This is the floor and socket panel of a 2.7 kg bench pump, and its protective earth. Millimetres: x from the middle, y from the front, z from the bench.

It stands on 6 mm feet inside a plastic cover, which at z 6 measures 235 x 165 inside, from y 2.5. The cover's walls lean in 1 degree; its rear wall is open about 200 wide up to z 58. Cover screws: 2.9 mm at (±86, 8.5), M3 at x ±107, z 30.

On the floor: supply, M3 at (-87, 35.5/90.5); board standoffs at (-53.5/7.5, 59.5/145); earth studs M4 at (-107, 138), (-80, 143), (92, 52). A warm motor hangs above (55, 118).

At the rear, as (x, z): inlet 27.3 x 31.3 at (-81, 38.5), switch 12.8 x 19.2 at (-57, 38.5), USB at (-41, 21.2), 9-pin serial at (-10, 21.9).

Expect splashes and ethanol. Yearly need: 1,200.

One sheet can be floor, socket panel and earth together, so I laser-cut and bend it from 1.5 mm galvanised steel. That needs no tooling, and studs, standoffs and nuts can be pressed straight in.

The two sides are turned up 9 mm. They stiffen the floor and stand 0.5 mm inside the cover at its rim, so they back its walls. The rear panel leans 1 degree, like the cover's wall, and lies flat against it. It overlaps the cover's opening by at least 12 mm on each side. All three bends have the same 1.5 mm inner radius, so one tool bends them.

The rear screws draw the panel against the cover and fix the position. The front holes are therefore slots, 4.6 mm long for 2.9 mm screws, which take up the error in depth.

Six 3 mm wide slots below the motor and eight in the rear panel let air pass it.

CAD program (build123d, mm):

```python
"""Chassis."""

from math import cos, radians, sin, tan
from build123d import *

DEPTH = 170
RIM = 6
WALL = 2.5
DRAFT = 1
FLOOR_SCREWS = [(-86, 8.5), (86, 8.5)]
AXIS_Y = 118
SHEET = 1.5
FLOOR = RIM + SHEET
REAR = Plane((0, DEPTH - WALL, RIM), x_dir=(-1, 0, 0), z_dir=(0, cos(radians(DRAFT)), sin(radians(DRAFT))))
CHASSIS_W, FLOOR_FRONT, REAR_H, SIDE_H, SIDE_L = 228, WALL + 0.5, 54, 9, 160
REAR_SCREWS = [(-107, 24), (107, 24)]
INLET = (81, 32.5)
SWITCH = (57, 32.5)
INLET_CUT = (27.5, 31.5)
SWITCH_CUT = (19.4, 13)
BOARD_X = -23
BOARD_W = 70
BOARD_D = 110
BOARD_Y = DEPTH - WALL - SHEET - 1 - BOARD_D / 2
BOARD_HOLES = [(i * (BOARD_W / 2 - 4.5), y) for i in (-1, 1) for y in (4.5 - BOARD_D / 2, BOARD_D / 2 - 20)]
STANDOFFS = [(BOARD_X + x, BOARD_Y + y) for x, y in BOARD_HOLES]
USB_X = -18
DB9_X = 13
DATA_CUTS = [(-BOARD_X - USB_X, 15.2, 14, 13), (-BOARD_X - DB9_X, 15.9, 32, 14)]
SUPPLY_X = -87
SUPPLY_Y = 63
SUPPLY_HOLES = [(0, -27.5), (0, 27.5)]
SUPPLY_SCREWS = [(SUPPLY_X, SUPPLY_Y + y) for _, y in SUPPLY_HOLES]
EARTH_STUDS = [(-107, 138), (-80, 143), (92, 52)]
CUT = Mode.SUBTRACT


def flange(root, t, height, length):
    """A square bend of radius t and its leg. root lies on the inner face where the bend starts, x outward and y up the leg."""
    with BuildPart() as p:
        with BuildSketch(root):
            with BuildLine():
                RadiusArc((0, -t), (2 * t, t), -2 * t)
                Polyline((2 * t, t), (2 * t, height - t), (t, height - t), (t, t))
                RadiusArc((t, t), (0, 0), t)
                Line((0, 0), (0, -t))
            make_face()
        extrude(amount=length / 2, both=True)
    return p.part


def floor_holes():
    with BuildSketch() as s:
        for d, places in ((3.4, SUPPLY_SCREWS), (4.2, STANDOFFS), (4, EARTH_STUDS)):
            with Locations(places):
                Circle(d / 2)
        with Locations(FLOOR_SCREWS):
            SlotOverall(4.6, 3.2, rotation=90)
        with Locations((55, AXIS_Y)), GridLocations(7, 0, 6, 1):
            SlotOverall(40, 3, rotation=90)
    return s.sketch


def rear_holes():
    """As seen from behind, above the floor's underside."""
    with BuildSketch() as s:
        with Locations(REAR_SCREWS):
            Circle(2.1)
        for x, y, w, h in (INLET + INLET_CUT, SWITCH + SWITCH_CUT[::-1], *DATA_CUTS):
            with Locations((x, y)):
                Rectangle(w, h)
        with Locations((-66, 31)), GridLocations(7, 0, 8, 1):
            SlotOverall(26, 3, rotation=90)
    return s.sketch


t = SHEET
outer = [REAR.from_local_coords((0, v, 0)) for v in (0, REAR_H)]
inner = [REAR.from_local_coords((0, v, -t)) for v in (t / cos(radians(DRAFT)) + t * tan(radians(DRAFT)), REAR_H)]
with BuildPart() as p:
    with BuildSketch(Plane.YZ) as s:
        Polygon((FLOOR_FRONT, FLOOR), (FLOOR_FRONT, RIM), *[(v.Y, v.Z) for v in outer + inner[::-1]], align=None)
        fillet(s.vertices().sort_by_distance((outer[0].Y, RIM, 0))[0], 2 * t)
        fillet(s.vertices().sort_by_distance((inner[0].Y, FLOOR, 0))[0], t)
    extrude(amount=CHASSIS_W / 2, both=True)
    for i in (-1, 1):  # the sides close the case and back the housing's walls
        add(flange(Plane((i * CHASSIS_W / 2, FLOOR_FRONT + SIDE_L / 2, FLOOR), (i, 0, 0), (0, -i, 0)), t, SIDE_H, SIDE_L))
    with BuildSketch(Plane.XY.offset(RIM)):
        add(floor_holes())
    extrude(amount=t, mode=CUT)
    with BuildSketch(REAR):
        add(rear_holes())
    extrude(amount=-t, mode=CUT)

result = p.part
```
